Left shell of a toy horse with a leg drive inside. Datum: midway between the leg pivots; x forward, z up, y out from the seam, mm.
- Legs: pivots at x ±13, z 0, hubs 6.6, flat inner faces at y 12.9, swinging 20 degrees each way. Each has two 44-degree lugs at radius 4.7 to 6.3, reaching in to y 11.1, centred in mid-stride at 78 and 290 degrees (hind), 102 and 250 (fore). Stop them 4 degrees past the stride.
- Drive frame: 11.6 thick across the seam, with 5.2 holes at x ±20.4, z 1.5.
- Right shell: held by three 2.3 x 8 thread-forming screws, in line with the frame's holes and at x 30.5, z 36. Its sockets for this shell's bosses are 5.2 across and 1.5 deep, with floors at y -7.3 behind the frame and -1.5 in the head.
- Harness: 3.9 peg with four crush ribs, 4.3 across them, at x 1.2, z 9, shaft face at y 20.8; 27 N.
- Hitch: 8.4 tube, 10.6 x 1.3 flange from x -21.4 to -20.1, z 12.6.
- Wing at x -1, z 19.6 and ear at x 33, z 53: 7 mm roots, keys 3.4 x 2.2 x 2.8.
- Mane and tail: 2.2 webs in the seam, with 2.1 holes at x 17, z 35 and x 26, z 50.5 (mane) and x -14.5, z 18 (tail).
- 100,000 a year; dropped from 850 mm.

The outside is sculpture and the inside is a gearcase, so I want one stiff skin that holds both: ABS, 1.5 mm thick, moulded with its parting at the seam.

The flank is cut flat at y 12.5 where the legs sweep, 0.4 mm clear of them. Each hub runs in a 6.85 mm hole in that flat. Curved slots beside it take the leg's lugs; they are long enough for lug, stride and 4 degrees more, so their ends are the stops.

Two bosses pass through the drive frame's holes and on across the seam, so the frame is located and clamped by the screws that close the horse. A third boss holds the head.

The harness pulls hardest, so its peg enters a 4 mm bore in a boss standing out to y 20.6. Ribs in the rump trap the hitch's flange. Wing and ear sit in round recesses with keyed slots and can't be bonded on crooked. Mane and tail lie in shallow pockets at the seam, and 2 mm pins through their webs hold them there.

The part in CadQuery (millimetres):

```python
"""Left horse half."""

import math
import cadquery as cq

Y, Z = cq.Vector(0, 1, 0), cq.Vector(0, 0, 1)
SIDES = (1, -1)
WALL = 1.5
DRAFT = 1
PLAY = 0.1
SCREW_D = 2.3
LONG_SCREW = 8
PILOT_D, BOSS_D, POST_D = 1.8, 5, 7.6
SOCKET = 1.5  # the socket that centres the mating boss
MODULE = 0.5
SPREAD = 0.1
WORM_TEETH = 24
WORM_D = 5
PIVOT_X = 13
CRANK_Z = 4
THROW = 4.6
WORM_Z = CRANK_Z + (WORM_D + MODULE * WORM_TEETH) / 2 + SPREAD
HORSE = [(-20, 21, -20, -8.5, 13.3, 2.5, 3), (-12, 23.5, -12, -10, 15, 2.8, 4.5), (-2, 22.5, 0, -10, 15, 3, 5.5), (4, 23.5, 12, -9.5, 15, 3, 5.5),
         (8, 26.5, 22, -6.5, 14.3, 2.6, 4.2), (10.5, 30.5, 27, 2, 13.5, 2.3, 3), (12.5, 35, 28, 12, 12.5, 2.1, 2.5), (15, 42, 28.5, 20, 12, 2.1, 2.2),
         (19, 50, 30, 24, 12.3, 2.1, 2.2), (26, 57, 32, 25.5, 13, 2.3, 2.3), (35, 58.5, 35.5, 25, 13.3, 2.4, 2.4), (43, 52, 39.5, 23, 12.3, 2.4, 2.4),
         (48, 43, 43.5, 21, 9.8, 2.3, 2.4), (53, 36.5, 47, 18.5, 8.5, 2.3, 2.4)]
HORSE_ENDS = (8, 7)
EYE, NOSTRIL = [(38, 43.5, 2.6), (40.5, 41.5, 3.2), (43, 39, 2)], [(51.5, 31.5, 2.2), (52.5, 30.5, 2.5), (53.5, 29.5, 2)]
MOUTH = [(58, 21.7), (49.7, 25.7), (49.2, 24.7), (57.4, 20.3)]
MANE_WEB = [(15, 28), (21, 36), (30, 49), (37, 55), (41, 58.5), (36, 67, 29, 70.5), (21, 67, 15, 59.5), (10, 50, 7, 42), (5, 34, 7.5, 27)]
TAIL_WEB = [(-24.5, 23.5), (-22, 20), (-16, 15.2), (-12, 17, -13, 20.4), (-21.5, 25.5)]
FLANK_Y, HIP_R, SHOULDER_R = 12.5, 10.3, 8.3  # the flat recesses under the legs
HORSE_POSTS, HEAD_SCREW = [(s * 20.4, 1.5) for s in SIDES], (30.5, 36)
PEG_AT, PEG_D, PEG_Y, PEG_PIN = (1.2, 9), 8, 20.6, 4
EAR_SEAT, WING_SEAT, SEAT_D, KEY = (33, 10, 53), (-1, 11, 19.6), 7, (3.4, 2.2, 3)
TRIM_WEB, MANE_PINS, TAIL_PIN = 2.2, [(17, 35), (26, 50.5)], (-14.5, 18)
HITCH_D = 8.4
HITCH_FLANGE_X = -21.4
FRAME_OUT = 5.8
LEVER_HUB = 6.6
STOP_R = (4.7, 6.3)
STOP_HALF = 22
STOP_SPARE = 4
STOP_TURNS = {"hind": (78, 290), "fore": (102, 250)}  # the middles of their slots in the flank
LEGS = {"hind": -PIVOT_X, "fore": PIVOT_X}  # x of each pivot
SWING = math.degrees(math.asin(THROW / math.hypot(PIVOT_X, CRANK_Z)))


def tan(degrees):
    return math.tan(math.radians(degrees))


def polar(r, degrees, x=0, y=0):
    return x + r * math.cos(math.radians(degrees)), y + r * math.sin(math.radians(degrees))


def about(middle, size):
    return middle - size / 2, middle + size / 2


def running(steps):
    """The distance covered before each step and after the last."""
    run = [0]
    for step in steps:
        run.append(run[-1] + step)
    return run


def step_at(run, s):
    """The index of the step that holds the distance s."""
    return min(sum(r <= s for r in run), len(run) - 1) - 1


def group(pieces):
    """Several solids on one workplane."""
    return cq.Workplane().newObject(pieces)


def outline(y, points):
    """A wire in the side view at y through corners (x, z) and arcs (x, z on the arc, x, z at its end)."""
    path = cq.Workplane("XZ", origin=(0, y, 0)).moveTo(*points[0])
    for p in points[1:]:
        path = path.threePointArc(p[:2], p[2:]) if len(p) == 4 else path.lineTo(*p)
    return path.close().val()


def prism(y, points, length, draft=DRAFT, inset=0):
    """An outline extruded from the side view at y, towards -y; it narrows by the draft."""
    foot, way = outline(y, points), Y * -length
    if inset:
        foot = foot.offset2D(-inset, "intersection")[0]
    if not draft:
        return cq.Solid.extrudeLinear(foot, [], way)
    top = foot.offset2D(-abs(length) * tan(draft), "intersection")[0].moved(cq.Location(way))
    return cq.Solid.makeLoft([foot, top], True)


def pad(y, u, v, length, draft=DRAFT):
    """A rib, pad or pocket that spans u and v in the side view at y."""
    return prism(y, [(u[0], v[0]), (u[1], v[0]), (u[1], v[1]), (u[0], v[1])], length, draft)


def peg(at, way, d, length, draft=0):
    """A round boss, pin or hole, d across where it starts; it narrows by the draft."""
    at = cq.Vector(*at)
    if draft:
        return cq.Solid.makeCone(d / 2, d / 2 - length * tan(draft), length, at, way)
    return cq.Solid.makeCylinder(d / 2, length, at, way)


def sector(radii, half, turn=0, x=0):
    """The outline of a part of a ring round (x, 0), half an angle to each side of `turn`."""
    inner, outer = ([polar(r, turn + k * half, x) for k in (-1, 0, 1)] for r in radii)
    return [outer[0], (*outer[1], *outer[2]), inner[2], (*inner[1], *inner[0])]


def pilot(at, depth):
    """The hole along y in which a screw forms its thread, with a lead-in."""
    points = [(0, 0), (SCREW_D / 2, 0), (PILOT_D / 2 + 0.04, 0.4), (PILOT_D / 2 + 0.04 - depth * tan(0.8), depth), (0, depth)]
    return cq.Workplane("XY", origin=at).polyline(points).close().revolve(360, (0, 0), (0, 1)).val()


def section(row, base, lift):
    """A superelliptic arch over one row, leaning in by the draft; closed by a line."""
    x0, z0, x1, z1, height, *full = row
    middle, half = cq.Vector(x0 + x1, 0, z0 + z1) / 2, cq.Vector(x0 - x1, 0, z0 - z1) / 2
    width, fine = half.Length, []
    lean = min(tan(2) * height / width, 0.5)
    for k in range(201):
        cos, sin = polar(1, k * 0.9)
        power = 2 / full[cos < 0]
        rise = abs(sin) ** power if 0 < k < 200 else 0
        fine.append((width * math.copysign(abs(cos) ** power, cos) * (1 - lean * rise), (height - base) * rise))
    run = running(math.dist(a, b) for a, b in zip(fine, fine[1:]))
    arch = [fine[0]]
    for k in range(1, 14):
        s = run[-1] * k / 14
        i = step_at(run, s)
        t = (s - run[i]) / (run[i + 1] - run[i])
        arch.append([a + (b - a) * t for a, b in zip(fine[i], fine[i + 1])])
    arch.append(fine[-1])
    points = [middle + half * (u / width) + Y * (lift + base + v) for u, v in arch]
    ways = [(Y * (way * height) - half * lean).normalized() * (run[-1] / 14) for way in SIDES]
    spline = cq.Edge.makeSpline(points, tangents=ways, parameters=list(range(15)), scale=False)
    return cq.Wire.assembleEdges([spline, cq.Edge.makeLine(points[-1], points[0])])


def even(rows, count):
    """Rows at even steps, on curves that pass through the given ones and never overshoot them."""
    steps = [math.dist(a[:5], b[:5]) for a, b in zip(rows, rows[1:])]
    rates = [[(v - u) / h for u, v in zip(a, b)] for a, b, h in zip(rows, rows[1:], steps)]
    slopes = [rates[0], *([2 * p * q / (p + q) if p * q > 0 else 0 for p, q in zip(a, b)] for a, b in zip(rates, rates[1:])), rates[-1]]
    run, out = running(steps), []
    for i in range(count):
        s = run[-1] * i / (count - 1)
        k = step_at(run, s)
        t, h = (s - run[k]) / steps[k], steps[k]
        out.append([(1 + 2 * t) * (1 - t) ** 2 * a + t * (1 - t) ** 2 * h * p + t * t * (3 - 2 * t) * b + t * t * (t - 1) * h * q
                    for a, b, p, q in zip(rows[k], rows[k + 1], slopes[k], slopes[k + 1])])
    return out


def hollowed(rows, wall):
    """The rows of the room that lies one wall inside them."""
    out = []
    for row, before, after in zip(rows, rows[:1] + rows, rows[1:] + rows[-1:]):
        across, edge = cq.Vector(row[2] - row[0], row[3] - row[1]).normalized(), []
        for i, way in ((0, 1), (2, -1)):
            along = cq.Vector(after[i] - before[i], after[i + 1] - before[i + 1]).normalized()
            shift = across * (way * wall / max(along.cross(across).Length, 0.45))
            edge += [row[i] + shift.x, row[i + 1] + shift.y]
        out.append([*edge, row[4] - wall, *row[5:]])
    return out


def capped(row, inner, depth):
    """Rows that run on past an end row, away from its neighbour, closing as a dome."""
    middle, half = cq.Vector(row[0] + row[2], row[1] + row[3]) / 2, cq.Vector(row[0] - row[2], row[1] - row[3]) / 2
    out = half.cross(Z).normalized()
    out = out * math.copysign(depth, out.dot(middle - cq.Vector(inner[0] + inner[2], inner[1] + inner[3]) / 2))
    steps = [(math.sqrt(1 - f * f), f) for f in (0.95, 0.85, 0.7, 0.55, 0.4, 0.25, 0.12)]
    ends = [(middle + out * t + half * f, middle + out * t - half * f, f) for t, f in steps]
    return [[a.x, a.y, b.x, b.y, row[4] * f, *row[5:]] for a, b, f in ends]


def sculpted(rows, domes, wall=0, count=24, lift=0):
    """A smooth half body on the +y side of the side view. Rows: (x, z on one edge; x, z on the other; height; two fullnesses, 2 for an ellipse).
    domes: the depth of each round end. With wall: the room inside, which runs past the flat side. lift moves it along y."""
    rows = even([[*r, 2.2, 2.2][:7] for r in rows], count)
    if wall:
        rows = hollowed(rows, wall)
    first, last = capped(rows[0], rows[1], domes[0] - wall), capped(rows[-1], rows[-2], domes[1] - wall)
    return cq.Solid.makeLoft([section(r, -0.5 * bool(wall), lift) for r in even(first[::-1] + rows + last, count)])


def leaf(path, height, y=0):
    """An eye or nostril in relief along a path of (x, z, half width), with round ends; its foot lies at y."""
    rows, widest = [], max(p[2] for p in path)
    for (x, z, half), before, after in zip(path, path[:1] + path, path[1:] + path[-1:]):
        across = cq.Vector(after[1] - before[1], before[0] - after[0]).normalized() * half
        rows.append((x + across.x, z + across.y, x - across.x, z - across.y, height * (0.5 + 0.5 * half / widest)))
    return sculpted(rows, (path[0][2], path[-1][2]), count=14, lift=y)


def horse_form(wall):
    return sculpted(HORSE, HORSE_ENDS, wall, count=44)


def recess_outline(leg):
    """The flat on the flank that a leg sweeps over."""
    x = LEGS[leg]
    if leg == "hind":
        return [(x - 25, -16), (x + 11.5, -16), (x + HIP_R, 0), (x, HIP_R, *polar(HIP_R, 150, x))]
    return [(x + 25, -16), (x + 25, -2), polar(SHOULDER_R, 70, x), (x - SHOULDER_R, 0, *polar(SHOULDER_R, 200, x)), (x - 4, -16)]


# x and z of each screw, and where its post ends: on the leg frame, or at the seam
posts = [(x, z, FRAME_OUT) for x, z in HORSE_POSTS] + [(*HEAD_SCREW, 0)]
seats, pins, web = (EAR_SEAT, WING_SEAT), (*MANE_PINS, TAIL_PIN), TRIM_WEB / 2 + 0.05

room = cq.Workplane(obj=horse_form(WALL)).cut(group(
    [prism(FLANK_Y - WALL, recess_outline(leg), -6, -DRAFT, -WALL) for leg in LEGS]
    + [peg((x, end, z), Y, POST_D, 16, -DRAFT) for x, z, end in posts]
    + [peg((x, web, z), Y, 4, 16, -DRAFT) for x, z in pins]
    + [peg((x, y - KEY[2] - 1.3, z), Y, SEAT_D - 0.6, 10, -DRAFT) for x, y, z in seats]
    + [peg((x, y - WALL, z), Y, SEAT_D + 3.1, 6, -5) for x, y, z in seats]
    + [prism(0, MOUTH, -12, -1.5, -WALL)]
    + [pad(16, about(HITCH_FLANGE_X + x, WALL), (WORM_Z - 6.3, WORM_Z + 12), 16, 0.8) for x in (-0.7, 2)]
))

half = cq.Workplane(obj=horse_form(0)).union(group(
    [peg((x, y, z), -Y, SEAT_D, y, -DRAFT) for x, y, z in seats]
    + [peg((PEG_AT[0], PEG_Y, PEG_AT[1]), -Y, PEG_D - 0.4, PEG_Y - FLANK_Y + 0.5, -1.5), leaf(EYE, 3.9, 9.3), leaf(NOSTRIL, 4.2, 4.4)]
))
half = half.cut(group(
    [prism(0, MOUTH, -12, -1.5)]
    + [prism(FLANK_Y, recess_outline(leg), -6, -12) for leg in LEGS]
    + [peg((x, y, z), Y, SEAT_D + 0.8, 6, -5) for x, y, z in seats]
))
half = half.cut(room)

holes = [peg((PEG_AT[0], PEG_Y, PEG_AT[1]), -Y, PEG_PIN, 5.3, DRAFT), peg((HITCH_FLANGE_X + 4, 0, WORM_Z), cq.Vector(-1, 0, 0), HITCH_D + PLAY, 14)]
holes += [pad(y, about(x, KEY[0] + PLAY), about(z, KEY[1] + PLAY), KEY[2], 0) for x, y, z in seats]
holes += [peg((x, FLANK_Y - WALL, 0), Y, *size) for x in LEGS.values() for size in ((LEVER_HUB + 0.25, WALL), (LEVER_HUB + 0.65, 0.3, 45))]
holes += [prism(FLANK_Y, sector((STOP_R[0] - 0.2, STOP_R[1] + 0.2), STOP_HALF + SWING + STOP_SPARE, turn, LEGS[leg]), WALL + 1.2, 0)
          for leg in LEGS for turn in STOP_TURNS[leg]]
holes += [prism(web, edge, 2, 0, -PLAY) for edge in (MANE_WEB, TAIL_WEB)]
half = half.cut(group(holes))

# its bosses reach across into the right half's sockets
half = half.union(group(
    [peg((x, -end - SOCKET, z), Y, BOSS_D - 0.3, 2 * end + SOCKET, -DRAFT) for x, z, end in posts]
    + [peg((x, web, z), -Y, 2, web + 3) for x, z in pins]
))
half = half.cut(group(
    [pilot((x, -end - SOCKET, z), LONG_SCREW - 0.7 if end else 12) for x, z, end in posts]
    + [peg((x, LONG_SCREW - FRAME_OUT, z), Y, 2.6, 14, -2) for x, z in HORSE_POSTS]
))

result = half
```
